- Eight of these roll between a screw and a long turning nut and carry an actuator's thrust.
- Datum: the roller's middle.
- Screw: pitch diameter 20.4 mm, four right-hand starts of 1.25 mm pitch, 90 degree thread over ±15 mm. It has 68 teeth of module 0.3 from 19.5 to 22.5 mm each way.
- Nut: pitch diameter 30.6 mm, same starts and pitch. The whole roller must pass inside its thread.
- Cages: 2.5 mm holes, from 22.75 to 25.45 mm each way.
- 13 kN shared by eight: 1,625 N each, along the axis, for millions of turns in grease.
- The rollers must not creep along the screw, and their teeth must not carry thrust.
- Threads cannot be ground in-house. 3,200 a year.

Between 20.4 and 30.6 mm there is room for a pitch diameter of 5.1 mm. One left-hand start of 1.25 mm then has the screw's helix angle, so the roller rolls without creeping.

Rolling contact under 1,625 N asks for 100Cr6. It is turned and threaded against a tailstock, hobbed, skin hardened to 60 HRC and lapped. The 30 mm thread has 24 ridges; shared evenly, that is 68 N each. The flanks are arcs of 3.6 mm radius, so contact stays at the pitch diameter and off the edges.

At each end, 17 teeth of module 0.3 mesh with the screw. The thread runs on through them, or they could not pass inside the nut. There it is cut 0.03 mm deeper and carries no thrust. Pivots of 2.46 mm turn freely in the cages.

CAD program (build123d, mm):

```python
"""Roller. z = 0 is its middle. The thread runs on through the teeth, which pass inside the nut."""

import math
from build123d import *

THREAD_PITCH = 1.25
MODULE, ROLLER_TEETH, BACKLASH = 0.3, 17, 0.03  # the timing teeth are no finer than the finest hob
ROLLER_PD = MODULE * ROLLER_TEETH
ADDENDUM, DEDENDUM = 0.2, 0.25  # a 90 degree thread, cut to size, skin hardened and lapped in place of thread grinding
CROWN_R = 3.6  # the rollers' flanks are arcs about their axis, and touch screw and nut at the pitch diameter
ROLLER_THINNING = 0.01
ROLLER_RIDGE = THREAD_PITCH / 2 - ROLLER_THINNING
EASING = 0.03  # the thread runs this much deeper through the rollers' teeth, so that these carry no thrust
THREAD_END, GEAR_START, GEAR_END, PIVOT_END = 15, 19.5, 22.5, 25.5  # each way from that middle
ROLLER_R, ROLLER_NECK_R, PIVOT_D, PIVOT_PLAY = ROLLER_PD / 2 + ADDENDUM, 2.1, 2.5, 0.04
ROLLER_HALF = [(PIVOT_D / 2 - PIVOT_PLAY / 2 - 0.3, PIVOT_END), (PIVOT_D / 2 - PIVOT_PLAY / 2, PIVOT_END - 0.3), (PIVOT_D / 2 - PIVOT_PLAY / 2, GEAR_END),
               (ROLLER_R, GEAR_END), (ROLLER_R, GEAR_START), (ROLLER_NECK_R, GEAR_START), (ROLLER_NECK_R, THREAD_END), (ROLLER_R, THREAD_END)]


def outline(points):
    """A face through (x, y) or (x, y, corner radius)."""
    points = [p for p, q in zip(points, [points[-1], *points]) if p[:2] != q[:2]]
    with BuildSketch() as sketch:
        area = sum(p[0] * q[1] - p[1] * q[0] for p, q in zip(points, [*points[1:], points[0]]))
        Polygon(*[p[:2] for p in (points if area > 0 else points[::-1])], align=None)
        for x, y, radius in [p for p in points if len(p) == 3]:
            fillet(sketch.vertices().sort_by_distance((x, y, 0))[0], radius)
    return sketch.sketch


def section(points):
    """A closed half section, to be revolved about z."""
    return Plane.XZ * outline(points)


def filled(points):
    """A half section that is closed along the axis."""
    return section([(0, points[0][1]), *points, (0, points[-1][1])])


def thread_core(pitch_r, r_in, r_out, ridge, starts, z0, z1, crown=0, left=False):
    """A threaded cylinder that reaches past z0 and z1; a ridge passes +x at z = 0. Its flanks are straight, or arcs of radius crown."""
    lead = THREAD_PITCH * starts
    first = math.floor(z0 / lead) - 2
    turns = math.ceil(z1 / lead) + 1 - first

    def half_width(r):
        centre = crown / math.sqrt(2)
        return ridge / 2 + (math.sqrt(crown ** 2 - (r - pitch_r + centre) ** 2) - centre if crown else pitch_r - r)

    down = [(r, half_width(r)) for r in ((r_out, pitch_r, r_in) if crown else (r_out, r_in))]
    up = [(r, THREAD_PITCH - z) for r, z in down[::-1]]
    tooth = [[(r_out, -half_width(r_out)), down[0]], down, [down[-1], up[0]], up]
    rails = [[Edge.make_helix(lead, lead, r, center=(0, 0, first * lead + k * THREAD_PITCH + z), lefthand=left) for r, z in side] for k in range(starts) for side in tooth]
    one_turn = [Shell.make_loft([Wire([rail]) for rail in side]).face() if side[2:] else Face.make_surface_from_curves(*side) for side in rails]
    form = [face.edges().sort_by(SortBy.LENGTH)[:2].sort_by(Axis.Z)[0] for face in one_turn]
    low, high = rails[0][0] @ 0, rails[0][0] @ 1
    axis = Edge.make_line((0, 0, low.Z), (0, 0, high.Z))
    ends = [Face.make_surface_from_curves(rails[0][0], axis), Face(Wire([Edge.make_line(axis @ 0, low), *form, Edge.make_line(high, axis @ 1), axis]))]
    return Solid(Shell([*[Pos(Z=k * lead) * f for k in range(turns) for f in one_turn], *ends, *[Pos(Z=turns * lead) * f for f in ends]]))


def gear_profile(teeth, tip_r):
    """Involute teeth of 20 degrees, with a tooth on +x."""
    pitch_r = MODULE * teeth / 2
    base_r, root_r = pitch_r * math.cos(math.radians(20)), pitch_r - 1.25 * MODULE

    def involute(r):
        angle = math.acos(min(base_r / r, 1))
        return math.tan(angle) - angle

    def point(k, side, r):
        angle = 2 * math.pi * k / teeth + side * ((math.pi * MODULE / 2 - BACKLASH) / (2 * pitch_r) + involute(pitch_r) - involute(r))
        return r * math.cos(angle), r * math.sin(angle)

    edges = []
    for k in range(teeth):
        edges += [Edge.make_three_point_arc(*[point(k, -1, r) for r in (root_r, pitch_r, tip_r)]), Edge.make_line(point(k, -1, tip_r), point(k, 1, tip_r)),
                  Edge.make_three_point_arc(*[point(k, 1, r) for r in (tip_r, pitch_r, root_r)]), Edge.make_line(point(k, 1, root_r), point(k + 1, -1, root_r))]
    return Face(Wire(edges))


core, eased = [thread_core(ROLLER_PD / 2 - e, ROLLER_PD / 2 - DEDENDUM - e, ROLLER_R, ROLLER_RIDGE, 1, -PIVOT_END, PIVOT_END, CROWN_R, left=True) for e in (0, EASING)]
middle_thread = core & Solid.make_cylinder(ROLLER_R + 1, 2 * THREAD_END, Plane.XY.offset(-THREAD_END))
half = [*ROLLER_HALF[:3], (ROLLER_NECK_R, GEAR_END)]
with BuildPart() as roller:
    revolve(filled([*[(r, -z) for r, z in half], *half[::-1]]), Axis.Z)
    for z in (-GEAR_END, GEAR_START):
        extrude(Plane.XY.offset(z) * gear_profile(ROLLER_TEETH, ROLLER_R + 0.05), amount=GEAR_END - GEAR_START)
    add(eased, mode=Mode.INTERSECT, clean=False)
    add(middle_thread, clean=False)

result = roller.part
```
